This gear is the servo's output: it takes the last reduction, turns the steering horn and moves the position sensor. Datum is the underside of its teeth, on its axis.

- Driver: glass-filled nylon pinion, 9 teeth, module 0.6, 25°, shift 0.1, centre distance 8.7 mm, up to z 3.3.
- On the driver's axis a 12.66 mm wheel turns from z -3.1 to -0.4.
- Bearings in glass-filled nylon, greased: 4.26 mm bore, z -8.15 to -6.35; 6.57 mm bore, z 3.4 to 5.45, its lower mouth chamfered 0.3 mm.
- Sensor shaft from below: 2 mm with flats 1.3 mm apart, ending at z -0.35. No play in rotation.
- Horn: 28-tooth spline, 6.45 mm over tips, 6 mm at roots, z 5.75 to 9.25, with a 2.6 mm tapping screw.
- Stop ribs, z 3.5 to 4.65 in a round track of radius 4.15 to 5.6 mm, have their faces 65° either side of the driver's direction. Travel is 90° each way from centre.

Load: 0.216 N·m at stall, with 21.6 N sideways on the horn. Yearly need: 200,000.

With 0.216 N·m through the 6 mm spline root, round a 2.1 mm screw pilot, torsion is only about 5 MPa. The teeth work harder, at about 45 MPa in the root, or 53 with all play taken up, but acetal yields at 65. Wheel, shaft and spline can therefore be one acetal moulding. Its bearings need their grease, because the glass fibres in the nylon would wear dry acetal.

The centre distance gives 20 teeth. They carry 36 N at the 6 mm pitch radius, over a 3.3 mm face. Below them the hub is slim, 4.2 mm at its foot, because the neighbouring wheel passes with 0.19 mm to spare.

Travel of 180° leaves teeth on the far side that never mesh. I use that side twice: the stop nub is rooted there, 50° wide, which keeps its 44 N to about 8 MPa in shear, and a flat takes the mould's edge gate.

The sensor's socket has 0.2 mm of room for easy entry, and four small ribs at its end are crushed by the flats to remove the play. A groove 1.6 mm deep cores out the wheel's underside, which evens the wall and limits sink. Teeth, upper journal and spline share a mould half, so they run true.

CAD program (CadQuery, mm):

```python
"""Output gear. The solid's z = 0 is the underside of the teeth; constants ending in _Z are heights above the servo's underside."""

import cadquery as cq
from math import acos, cos, pi, radians, sin, tan

DRAFT = 0.6
FIT = 0.05
LEAD_IN, EDGE_BREAK = 0.3, 0.1
BLEND_R = 0.25
DECK_Z = 17.5
SLOPE = tan(radians(DRAFT))
STAGES = [(0.2, 10, 59), (0.3, 11, 41), (0.3, 11, 41), (0.6, 9, 20)]
FORMS = [(20, 0.45, 1.35, 0.6), (20, 0.45, 1.35, 0.6), (25, 0.55, 1.4, 0.6), (25, 0.1, 1.1, 0.75)]
BACKLASH = [0.055, 0.05, 0.03, 0.03]  # by stage from the motor on, this gear's last; with the bearings' play the output has 1.7 degrees
TIP_ROOMS = [(0.45, 0.35), (0.25, 0.25), (0.25, 0.25), (0.25, 0.25)]  # in modules
ROOT_ROUND = 0.4  # in modules
FACES = [0.8, 1.4, 2.7, 3.3]  # of the wheels
END_PLAY, PASS_GAP = 0.1, 0.4  # up and down, and between the wheels as drawn
THRUST_H = 0.15
FIRST_Z = DECK_Z + THRUST_H + END_PLAY
SECOND_Z = FIRST_Z + FACES[0] + PASS_GAP
THIRD_Z = SECOND_Z + FACES[1] + PASS_GAP
OUTPUT_Z = THIRD_Z + FACES[2] + PASS_GAP
SPLINE_D, SPLINE_ROOT_D, SPLINE_TEETH, SPLINE_TOP_Z, SPLINE_FOOT_Z = 6.45, 6, 28, 33.1, 29.6
SERRATION = [(SPLINE_ROOT_D, -0.44), (SPLINE_D, -0.13), (SPLINE_D, 0.13), (SPLINE_ROOT_D, 0.44)]  # diameter, share of a pitch
JOURNAL_D = 6.5
HUB_D, HUB_Z, HUB_CHAMFER = 4.2, 15.8, 0.2  # the lower journal
HORN_PILOT_D, HORN_PILOT_DEPTH = 2.1, 8
CORING_R, CORING_DEPTH = (2.6, 3.8), 1.6  # between hub and rim
GATE_FLAT_R, GATE_FLAT_W = 6, 2  # an edge gate feeds this flat, on two teeth that never mesh
NUB_R = (4.25, 5.5)
NUB_ANGLE = 25
NUB_H = 1.15
POT_SHAFT_D = 2
POT_FLATS = 1.3
KEY_DEPTH = 8
KEY_PLAY = 0.2
CRUSH_R, CRUSH_L, CRUSH_PITCH, CRUSH = 0.25, 1.5, 0.9, 0.1  # ribs in the output gear that the flats crush, so that no play is left


def teeth(stage, pinion, facing):
    """Involute outline of a stage's pinion or wheel. Toward its mate, at the angle facing, a pinion has a tooth and a wheel a gap."""
    module, count = STAGES[stage][0], STAGES[stage][1 if pinion else 2]
    angle, shift, *addenda = FORMS[stage]
    shift, alpha = (shift if pinion else -shift), radians(angle)
    own, mate = addenda if pinion else addenda[::-1]
    base = module * count / 2 * cos(alpha)
    root, tip = module * (count / 2 - mate - TIP_ROOMS[stage][0 if pinion else 1]), module * (count / 2 + own)
    foot, pitch = max(base, root + ROOT_ROUND * module), 2 * pi / count

    def half(r):
        roll = acos(min(base / r, 1))
        return (pi / 2 + 2 * shift * tan(alpha) - BACKLASH[stage] / module / 2) / count + tan(alpha) - alpha - tan(roll) + roll

    def point(r, angle):
        return r * cos(angle), r * sin(angle)

    flank = [foot + (tip - foot) * (k / 4) ** 1.5 for k in range(5)]
    first = radians(facing) + (0 if pinion else pitch / 2)
    outline = cq.Workplane("XY").moveTo(*point(foot, first - half(foot)))
    for k in range(count):
        middle = first + k * pitch
        outline = (
            outline.spline([point(r, middle - half(r)) for r in flank[1:]], includeCurrent=True)
            .threePointArc(point(tip, middle), point(tip, middle + half(tip)))
            .spline([point(r, middle + half(r)) for r in flank[-2::-1]], includeCurrent=True)
            .threePointArc(point(root, middle + pitch / 2), point(foot, middle + pitch - half(foot)))
        )
    return outline.close()


def lead_in(x, y, z, d, size, up):
    """The cone that chamfers a hole's mouth at height z; up is 1 if the mouth looks up, -1 if it looks down."""
    return cq.Solid.makeCone(d / 2 + size, d / 2 - size / 2, 1.5 * size, cq.Vector(x, y, z), cq.Vector(0, 0, -up))


face, foot = FACES[3], HUB_Z - OUTPUT_Z
spline_foot, top = SPLINE_FOOT_Z - OUTPUT_Z, SPLINE_TOP_Z - OUTPUT_Z

# wheel, with the flat for its gate
gate = cq.Workplane("XY", origin=(-GATE_FLAT_R, 0, 0))
gear = (
    teeth(3, False, 0)
    .extrude(face)
    .union(gate.box(GATE_FLAT_R, GATE_FLAT_W, face, centered=(False, True, False)))
    .intersect(gate.box(3 * GATE_FLAT_R, 3 * GATE_FLAT_R, face, centered=(False, True, False)))
)

# upper and lower journal
upper = (
    cq.Workplane("XY", origin=(0, 0, face))
    .circle(JOURNAL_D / 2 + (spline_foot - face) * SLOPE)
    .extrude(spline_foot - face, taper=DRAFT)
)
lower = cq.Workplane("XY", origin=(0, 0, foot)).circle(HUB_D / 2).extrude(-foot, taper=-DRAFT)
gear = gear.union(upper).union(lower)
gear = (
    gear.faces("%CONE")
    .edges("%CIRCLE")
    .filter(lambda e: -FIT < e.Center().z < face + FIT)
    .fillet(BLEND_R)
)
gear = gear.faces("<Z").edges().chamfer(HUB_CHAMFER)

# groove that cores the wheel out from below
inset = CORING_DEPTH * tan(radians(2 * DRAFT))
groove = (
    cq.Workplane("XZ")
    .polyline([
        (CORING_R[0], 0),
        (CORING_R[1], 0),
        (CORING_R[1] - inset, CORING_DEPTH),
        (CORING_R[0] + inset, CORING_DEPTH),
    ])
    .close()
    .revolve(360, (0, 0, 0), (0, 1, 0))
    .faces(">Z")
    .edges("%CIRCLE")
    .fillet(BLEND_R)
)
gear = gear.cut(groove)

serration = [
    (d / 2 * cos((k + part) * 2 * pi / SPLINE_TEETH), d / 2 * sin((k + part) * 2 * pi / SPLINE_TEETH))
    for k in range(SPLINE_TEETH)
    for d, part in SERRATION
]
gear = gear.union(
    cq.Workplane("XY", origin=(0, 0, spline_foot)).polyline(serration).close().extrude(top - spline_foot, taper=DRAFT)
)

# stop nub, rooted between the idle teeth
nub = (
    cq.Workplane("XZ")
    .moveTo(NUB_R[0], 0)
    .rect(NUB_R[1] - NUB_R[0], face + NUB_H, centered=False)
    .revolve(2 * NUB_ANGLE, (0, 0, 0), (0, 1, 0))
    .rotate((0, 0, 0), (0, 0, 1), 180 - NUB_ANGLE)
)
gear = gear.union(nub)

# socket for the potentiometer's flats, pilot for the horn screw
mouth = cq.Workplane("XY", origin=(0, 0, foot))
socket = (
    mouth.circle((POT_SHAFT_D + KEY_PLAY) / 2 + KEY_DEPTH * SLOPE)
    .extrude(KEY_DEPTH, taper=DRAFT)
    .intersect(
        cq.Workplane("XY", origin=(0, 0, foot))
        .rect(POT_FLATS + KEY_PLAY + 2 * KEY_DEPTH * SLOPE, JOURNAL_D)
        .extrude(KEY_DEPTH, taper=DRAFT)
    )
)
gear = gear.cut(socket)
gear = gear.newObject(gear.faces("<Z").val().innerWires()).edges().chamfer(LEAD_IN)
ribs = (
    cq.Workplane("XY", origin=(0, 0, foot + KEY_DEPTH - CRUSH_L))
    .rarray(POT_FLATS + 2 * (CRUSH_R - CRUSH), CRUSH_PITCH, 2, 2)
    .circle(CRUSH_R)
    .extrude(CRUSH_L)
)
gear = gear.union(ribs)
pilot = (
    cq.Workplane("XY", origin=(0, 0, top - HORN_PILOT_DEPTH))
    .circle(HORN_PILOT_D / 2 - HORN_PILOT_DEPTH * SLOPE)
    .extrude(HORN_PILOT_DEPTH, taper=-DRAFT)
)
gear = gear.cut(pilot).cut(cq.Workplane(obj=lead_in(0, 0, top, HORN_PILOT_D, EDGE_BREAK, 1)))

result = gear
```
